- Two of these hold a small camera between the front posts of a quadcopter frame, one on each side.
- Datum: the post's axis, half way between two plates that are 25 mm apart. The post is 5 mm across and plain for 4 mm at each end.
- The camera is 19 mm square. Its side face lies 3 mm inboard of the post's axis and takes one M2 screw, up to 7 mm behind the camera's front.
- It must tilt from level to 45° up, set by hand, and look out through a notch in the upper plate that ends 6.2 mm behind the post's axis.
- The mount goes on from the post's open end and must hold without fasteners of its own, under motor vibration and knocks.
- Outboard, a propeller's sweep passes 6.3 mm from the axis.
- The workshop's printers run rigid plastics only; it has a small moulding press.
- 500 a year for both sides.

Gripping a post without fasteners and taking knocks calls for something elastic, so I use TPU. The printers cannot run it, so it is moulded, and the shape is symmetrical top to bottom: turned over, it serves the other side from the same tool.

Two closed rings, 3.5 mm long, have a 4.8 mm bore that stretches 4% over the post. They sit on its plain ends. At 7.4 mm outside they stay 2.6 mm from the propeller. The part is 24.6 mm long, 0.2 mm short of each plate.

A 3 mm ear reaches back from the rings, with a 2.2 mm screw hole 7.5 mm behind the post. The camera's corner swings at 11.8 mm radius, so the rings are cut flush with the ear inside 12.2 mm. That thins the ring wall locally from 1.3 to 0.6 mm, its thinnest place.

The mould parts at the ear's outer face, with 1° of draft each way, and side pins core the rings.

The part in FreeCAD (millimetres):

```python
"""Camera mount. Two closed rings that stretch over a front standoff, with an ear for the camera's side screw. Turned over, it serves the other side."""

import FreeCAD as App
import Part
from FreeCAD import Vector
from math import cos, hypot, radians, sin, tan

LEAD_IN = 0.3  # chamfer at the outer end of each ring's bore, where the post enters
FRONT_POST = (12.5, -43)
POST_D, POST_L = 5, 25
MOUNT_DRAFT = 1  # each way from the ear's outer face
CAMERA_W, CAMERA_NOSE = 19, 7  # micro FPV camera: 19 mm square, one M2 hole in each side, up to 7 behind its front face
CAMERA_SWEEP_R = hypot(CAMERA_W / 2, CAMERA_NOSE) + 0.4  # room for its corners as it tilts from 0 to 45 degrees
MOUNT_PLAY = 0.2  # to each plate
MOUNT_L = POST_L - 2 * MOUNT_PLAY
RING_D, RING_L = 7.4, 3.5
RING_BORE = POST_D - 0.2  # the closed rings stretch by this much over the standoff, and grip
SCOOP_BACK, SCOOP_R = 3, 3  # between the rings the ear stands so far behind the standoff's axis, and blends into them
EAR_T = FRONT_POST[0] - CAMERA_W / 2
EAR_HOLE = 2.2  # clearance hole for M2
EAR_REACH = 7.5  # standoff axis to camera screw: tilted 45 degrees, the lens passes the top plate's notch
EAR_R = 6  # of the nose round the camera screw
EAR_SLOPE = 40  # of the ear's edges, from upright

half, gap = MOUNT_L / 2, MOUNT_L - 2 * RING_L


def polar(radius, angle):
    return Vector(0, radius * cos(radians(angle)), radius * sin(radians(angle)))


def draft(x):
    return abs(x) * tan(radians(MOUNT_DRAFT))


def side_view(x):
    top, nose_r = half - draft(x), EAR_R - draft(x)
    screw = Vector(x, EAR_REACH, 0)
    rim, tip, low_rim = [screw + polar(nose_r, a) for a in (EAR_SLOPE, 0, -EAR_SLOPE)]
    root_y = rim.y - (top - rim.z) * tan(radians(EAR_SLOPE))
    outline = Part.makePolygon([
        low_rim,
        Vector(x, root_y, -top),
        Vector(x, -RING_D, -top),
        Vector(x, -RING_D, top),
        Vector(x, root_y, top),
        rim,
    ])
    return Part.Wire(outline.Edges + [Part.Arc(rim, tip, low_rim).toShape()])


def scoop_view(x):
    r = SCOOP_R + draft(x)
    upper = Vector(x, SCOOP_BACK - SCOOP_R, gap / 2 - SCOOP_R)
    lower = Vector(x, upper.y, -upper.z)
    back = Part.makePolygon([
        upper + polar(r, 90),
        Vector(x, -RING_D, upper.z + r),
        Vector(x, -RING_D, lower.z - r),
        lower + polar(r, -90),
    ])
    return Part.Wire(back.Edges + [
        Part.Arc(lower + polar(r, -90), lower + polar(r, -45), lower + polar(r, 0)).toShape(),
        Part.LineSegment(lower + polar(r, 0), upper + polar(r, 0)).toShape(),
        Part.Arc(upper + polar(r, 0), upper + polar(r, 45), upper + polar(r, 90)).toShape(),
    ])


def gap_view(x):
    y, z = RING_D + draft(x), gap / 2 + draft(x)
    return Part.makePolygon([Vector(x, -y, -z), Vector(x, y, -z), Vector(x, y, z), Vector(x, -y, z), Vector(x, -y, -z)])


# the side view, drafted both ways
side = Part.makeLoft([side_view(-RING_D), side_view(0), side_view(RING_D)], True, True)

# the plan: ring and ear
ring = Part.makeCylinder(RING_D / 2, 2 * MOUNT_L, Vector(0, 0, -MOUNT_L))
ear = Part.makeBox(EAR_T, MOUNT_L, 2 * MOUNT_L, Vector(-EAR_T, 0, -MOUNT_L))
mount = side.common(ring.fuse(ear).removeSplitter())

# the scoop between the rings
mount = mount.cut(Part.makeLoft([scoop_view(0), scoop_view(-RING_D)], True, True))

# outside the ear only the rings stand
mount = mount.cut(Part.makeLoft([gap_view(0), gap_view(RING_D)], True, True))

bore_r = RING_BORE / 2
mount = mount.cut(Part.makeCylinder(bore_r, MOUNT_L, Vector(0, 0, -half)))
for end in (1, -1):
    mount = mount.cut(Part.makeCone(bore_r, bore_r + LEAD_IN, LEAD_IN, Vector(0, 0, end * (half - LEAD_IN)), Vector(0, 0, end)))

# the rings are flush with the ear wherever the camera swings past
mount = mount.cut(Part.makeCylinder(CAMERA_SWEEP_R, RING_D / 2, Vector(-EAR_T, EAR_REACH, 0), Vector(-1, 0, 0)))

mount = mount.cut(Part.makeCylinder(EAR_HOLE / 2, 2 * RING_D, Vector(-RING_D, EAR_REACH, 0), Vector(1, 0, 0)))

result = mount.removeSplitter()
Part.show(result)
```
